Design the folding blade for rotors that turn anticlockwise, seen from above, on a palm-sized drone flown by beginners, who will hit furniture with it. It swings freely on a post 2.5 mm in diameter, 4.7 mm from the rotor axis, in a gap 2.95 mm high between two hub plates; taking the lower plate's top as z 0, the arm underneath reaches z -3.55. The next rotor's axis is 88 mm away and turns an equal circle. Two blades together lift 0.17 N at 8,000 rpm and 0.30 N at 10,700 rpm, and 800,000 blades are needed a year.

A large circle saves hover power, and 88 mm between axes allows a tip radius below 44 mm. The blade reaches about 34.6 mm from its pivot, which gives a 79 mm rotor and 9 mm between circles.

PA6 bends and recovers when it strikes something, and the free pivot lets the blade fold back. It is moulded between two plates with a twisted parting.

- The chord is widest, 11.5 mm, about 11 mm from the pivot, and narrows to 6.7 mm at the tip. It slopes about 22° at the wide place and 20° at the tip.
- Thickness runs from 0.55 mm at the leading edge, so that it fills, to about 0.8 mm in the middle, measured square to the slope.
- The trailing edge stays about 0.8 mm above the arm.
- The root is 2.75 mm high with a 2.7 mm hole: 0.1 mm of play on every side, so spin alone opens the blade.

CAD program (CadQuery, mm):

```python
"""Blade CCW. The post's axis is x = y = 0; the lower hub plate's top, the brief's z 0, lies at z 9.85 here."""

import cadquery as cq

HUB_TOP = 14.0
HUB_T = 1.2
PLATE_Z = 8.7
PLATE_T = 1.15
BLADE_PIN_D, BLADE_PLAY = 2.5, 0.1
BLADE_ROOT_R, BLADE_HEEL = 2.3, 3.6
BLADE_PLAN = [(0.6, -2.1, 0), (11.2, -6.8, 1.2), (34.5, -1.9, 1.2), (34.7, 4.8, 0.8), (3.6, 4.8, 1.5), (0.3, 2.1, 0)]
BLADE_CHORD = (5.3, -1.0, -7.3)  # leading side, middle, trailing side
BLADE_ROWS = [(-4.0, 12.2, 12.25, 11.8), (3.6, 12.3, 11.9, 9.75), (11.2, 12.35, 11.05, 7.3), (18.8, 12.3, 10.8, 6.5),
              (26.4, 12.25, 10.55, 5.75), (34.0, 12.2, 10.3, 5.0), (41.6, 12.15, 10.05, 4.25)]  # span, then the back's heights
BLADE_T = (0.5, 0.85, 0.55)  # measured upright; edges thick enough to fill


def camber(row, depth):
    """The line across the blade at one row, at this share of its thickness under the back."""
    a, b, c = (cq.Vector(v, z - depth * t) for v, z, t in zip(BLADE_CHORD, row[1:], BLADE_T))
    return [(p.x, p.y) for p in (a, b * 2 - (a + c) * 0.5, c)]


def blade():
    """A blade along +x with its leading edge toward +y, as an anticlockwise rotor takes it."""
    z0, z1 = PLATE_Z + PLATE_T + BLADE_PLAY, HUB_TOP - HUB_T - BLADE_PLAY
    sections = []
    for row in BLADE_ROWS:
        back, face = camber(row, 0), camber(row, 1)
        section = (
            cq.Workplane("YZ", origin=(row[0], 0, 0))
            .bezier(back)
            .lineTo(*face[-1])
            .bezier(face[::-1])
            .close()
        )
        sections.append(section.val())
    wing = cq.Workplane(obj=cq.Solid.makeLoft(sections))

    plan = cq.Workplane("XY").polyline([(x, y) for x, y, _ in BLADE_PLAN]).close().extrude(HUB_TOP)
    for x, y, r in BLADE_PLAN:
        if r:
            plan = plan.edges(cq.selectors.NearestToPointSelector((x, y, HUB_TOP / 2))).fillet(r)

    root = (
        cq.Workplane("XY", origin=(0, 0, z0))
        .moveTo(0, BLADE_ROOT_R)
        .threePointArc((-BLADE_ROOT_R, 0), (0, -BLADE_ROOT_R))
        .lineTo(1.6, -BLADE_ROOT_R)
        .lineTo(BLADE_HEEL, 0)
        .lineTo(1.6, BLADE_ROOT_R)
        .close()
        .extrude(z1 - z0)
        .edges("|Z")
        .edges("not <X")
        .fillet(2)
    )

    pin_d = BLADE_PIN_D + 2 * BLADE_PLAY
    return (
        wing.intersect(plan)
        .union(root)
        .faces(">Z")
        .workplane(origin=(0, 0, 0))
        .cskHole(pin_d, pin_d + 2 * 0.2, 90)
    )


result = blade()
```
